We need a guide between two telescoping tubes of a tripod leg, so that the inner one slides without rattle, can't spin, and can't be pulled out.

Take the inner tube's top end as datum. That tube is 19 mm outside with a 0.8 mm wall, and has 5 mm holes 9 and 26 mm below its end, on two opposite sides. The outer tube's bore is 20.4 mm. Two ribs, 3 mm wide and 0.55 mm high, run down the bore at 90° to the holes. At the outer tube's mouth a lock ring fills the gap, from 9.5 to 11.1 mm radius; the guide must stop against it with at least 30 mm of tube still inside.

A leg spread wide puts 6 N·m of bending on the joint. Grit and damp are normal. We make 200,000 such joints a year.

The gap between the tubes is only 0.7 mm, so the guide is a thin shell moulded in PA6, which slides on aluminium without grease. At 0.6 mm thick it leaves 0.1 mm of play.

It is a half shell, and two make a set. The ribs run between the halves with 0.2 mm on each side. They overlap the shells' edges by 0.45 mm in height, and that stops the inner tube turning.

Two 4.9 mm pegs on the inside drop into the tube's holes. They end within the tube's wall, so they don't foul the next tube. Once nested, the outer tube keeps the shells from lifting out, and no glue is needed.

The shell is 35 mm long. Its lower edge meets the lock ring at full draw, and the 6 N·m becomes a couple of about 6,000 / 35 = 170 N. The top edge is bevelled to enter the bore.

The part in FreeCAD (millimetres):

```python
"""Guide shim 19."""

import FreeCAD as App
import Part
from FreeCAD import Vector

TUBE_WALL = 0.8
TUBE_L = 245
RIB_W = 3
RIB_GAP = 0.2
SHIM_T = 0.6
SHIM_L = 35
SHIM_PEG = 5
SHIM_PEGS = (TUBE_L - 26, TUBE_L - 9)


def turn(*corners):
    """Revolves (radius, z) corners, with the seam on -x."""
    points = [Vector(-radius, 0, z) for radius, z in corners]
    face = Part.Face(Part.makePolygon(points + points[:1]))
    return face.revolve(Vector(0, 0, 0), Vector(0, 0, 1), 360)


def make_shim(d):
    """Half a guide, pegged to the top of an inner tube; the outer tube's ribs run between the halves.

    z = 0 is the inner tube's lower end; its top end, the datum, is at z = TUBE_L.
    """
    r, low = d / 2, TUBE_L - SHIM_L
    bore = r - TUBE_WALL + 0.05
    wall = turn((bore, low), (r, low), (r, TUBE_L), (bore, TUBE_L))
    pegs = [
        Part.makeCylinder((SHIM_PEG - 0.1) / 2, d, Vector(0, 0, z), Vector(1, 0, 0)).common(wall)
        for z in SHIM_PEGS
    ]
    sleeve = turn(
        (r, low),
        (r + SHIM_T, low),
        (r + SHIM_T, TUBE_L - 0.6),
        (r + SHIM_T - 0.2, TUBE_L),
        (r, TUBE_L),
    )
    half = Part.makeBox(d, 4 * d, 4 * d, Vector(RIB_W / 2 + RIB_GAP, -2 * d, low - 2 * d))
    return sleeve.fuse(pegs).common(half).removeSplitter()


result = make_shim(19)
Part.show(result)
```
